- Closes the open back of a 988 mm long steel channel and carries the whole strip on two pegs.
- Datum: foot and centre line (x, z).
- Channel: 53.6 mm between bare inner walls; its rims seat on the rack's sheet, 1.4 mm behind the cover's inner surface.
- M3 countersunk screws, heads 5.2 mm wide and 0.8 mm high, at (±12, 9), (±18.5, 337), (±19, 381.5), (±18.5, 537), (±19, 679.5) and (±12, 979). Nothing may stand past the rims but the pegs.
- M4 pegs at (0, 183) and (0, 805). Each may pull rearward with 75 N.
- The screws at (±19, 381.5) hold spacers on a circuit board with data sockets. A plug pulled out may load the cover there with up to 50 N toward the face.
- A 52 mm wide board lies 18 mm in front of the inner surface, from z 16 to 332.
- The cover can be touched and must be earthed along its length.
- 10,000 a year.

Stiffness between the screws shapes this piece. The lower peg pulls 75 N in a span of 328 mm, a moment of 6.1 Nm. A flat 1.2 mm sheet would see about 540 MPa at the peg's hole; folded into a U with 18 mm legs, it sees 29 MPa. The pull of a data plug, 50 N in the span from z 337 to 537, adds no more than 1.7 Nm there. The legs end 1.2 mm short of the board.

The material is galvanised steel, turret-punched, folded, and powder coated on its back only, so the legs stay bare. It is 52.8 mm wide, so it slides in with 0.4 mm on each side. Eleven dimples per leg, 0.4 mm high and 96 mm apart, bridge that gap and touch the bare channel.

Countersinks 0.8 mm deep sink the screw heads flush. They stay uncoated, so toothed heads can earth the sheet too. The pegs need more thread than the sheet offers, so their 5.4 mm holes take M4 clinch nuts.

The model, in FreeCAD:

```python
"""Back cover, lying on its outer face.

X runs across from the centre line, Y up the strip from the foot (the brief's z), and Z from the outer face into the channel.
"""

import FreeCAD as App
import Part
from FreeCAD import Vector

LENGTH = 988
WIDTH = 56
SHEET, BEND_R, EDGE_BREAK = 1.2, 1.2, 0.2  # the cut edges of channel and cover are brushed before coating
INSIDE = WIDTH / 2 - SHEET
M3_CLEAR = 3.6
CLINCH_M4 = (5.4, 7.9, 2)
COVER_LEG = 18
COVER_PLAY = 0.4
DIMPLE_D, DIMPLE_AT, DIMPLE_PITCH, DIMPLE_COUNT = 3, 13, 96, 11  # on the cover's legs, against the bare inside of the channel
FLAT_HEAD = (5.2, 0.8)  # of the cover's screws, which lie flush so that the back seats on the rack
CAP_SCREW_X = 12
CAP_SCREW_Z = 9
PEG_Z, PEG_PITCH = 183, 622  # keyhole pegs
SERIAL_LABEL = (679.5, 18)
BEZEL_Z = 437
LINK_LIGHT_Z = 381.5
FIXING_X = 19
SUPPLY_HOLES = [(side * FIXING_X, SERIAL_LABEL[0]) for side in (-1, 1)]
CONTROL_X = 18.5
CONTROL_PITCH = 200
CONTROL_ENDS = [BEZEL_Z + side * CONTROL_PITCH / 2 for side in (-1, 1)]
CONTROL_HOLES = [(side * CONTROL_X, z) for z in CONTROL_ENDS for side in (-1, 1)]  # spacers here tie the cover to the channel's front
TIE_HOLES = [(side * FIXING_X, LINK_LIGHT_Z) for side in (-1, 1)]  # spacers on the circuit board with the data sockets: a pull on its plugs goes to the cover
PEG_AT = [(0, PEG_Z), (0, PEG_Z + PEG_PITCH)]
CAP_SCREWS = [(x, z) for z in (CAP_SCREW_Z, LENGTH - CAP_SCREW_Z) for x in (-CAP_SCREW_X, CAP_SCREW_X)]
COVER_SCREWS = CAP_SCREWS + CONTROL_HOLES + TIE_HOLES + SUPPLY_HOLES
DIMPLE_Z = [LENGTH / 2 + (i - (DIMPLE_COUNT - 1) / 2) * DIMPLE_PITCH for i in range(DIMPLE_COUNT)]


def make_block(half, bottom, top, radius):
    """A block of the housing's length, with its two long lower edges rounded."""
    block = Part.makeBox(2 * half, LENGTH, top - bottom, Vector(-half, 0, bottom))
    lower = [
        e for e in block.Edges
        if abs(e.CenterOfMass.z - bottom) < 0.01 and abs(e.CenterOfMass.y - LENGTH / 2) < 0.01
    ]
    return block.makeFillet(radius, lower)


def make_channel(half, leg):
    """A U of the housing's length, with the cut edges of its rims and ends broken."""
    inside = make_block(half - SHEET, SHEET, leg, BEND_R)
    channel = make_block(half, 0, leg, BEND_R + SHEET).cut(inside)
    cut_edges = [
        e for e in channel.Edges
        if e.CenterOfMass.y < 0.01 or e.CenterOfMass.y > LENGTH - 0.01 or e.CenterOfMass.z > leg - 0.01
    ]
    return channel.makeChamfer(EDGE_BREAK, cut_edges)


cover = make_channel(INSIDE - COVER_PLAY, COVER_LEG)

# the dimples bond the two long seams; they are drawn line to line, without the walls' spring
for side in (-1, 1):
    dimples = [
        Part.makeCone(
            DIMPLE_D / 2 + COVER_PLAY,
            DIMPLE_D / 2,
            COVER_PLAY,
            Vector(side * (INSIDE - COVER_PLAY), z, DIMPLE_AT),
            Vector(side, 0, 0),
        )
        for z in DIMPLE_Z
    ]
    hollows = [d.translated(Vector(-side * SHEET, 0, 0)) for d in dimples]
    cover = cover.multiFuse(dimples).cut(hollows)

# drilled from the outside of the web
holes = []
for x, z in COVER_SCREWS:
    holes.append(Part.makeCylinder(M3_CLEAR / 2, COVER_LEG, Vector(x, z, 0)))
    holes.append(Part.makeCone(FLAT_HEAD[0] / 2, 0, FLAT_HEAD[0] / 2, Vector(x, z, 0)))
for x, z in PEG_AT:
    holes.append(Part.makeCylinder(CLINCH_M4[0] / 2, COVER_LEG, Vector(x, z, 0)))
cover = cover.cut(holes).removeSplitter()

result = cover
Part.show(result)
```
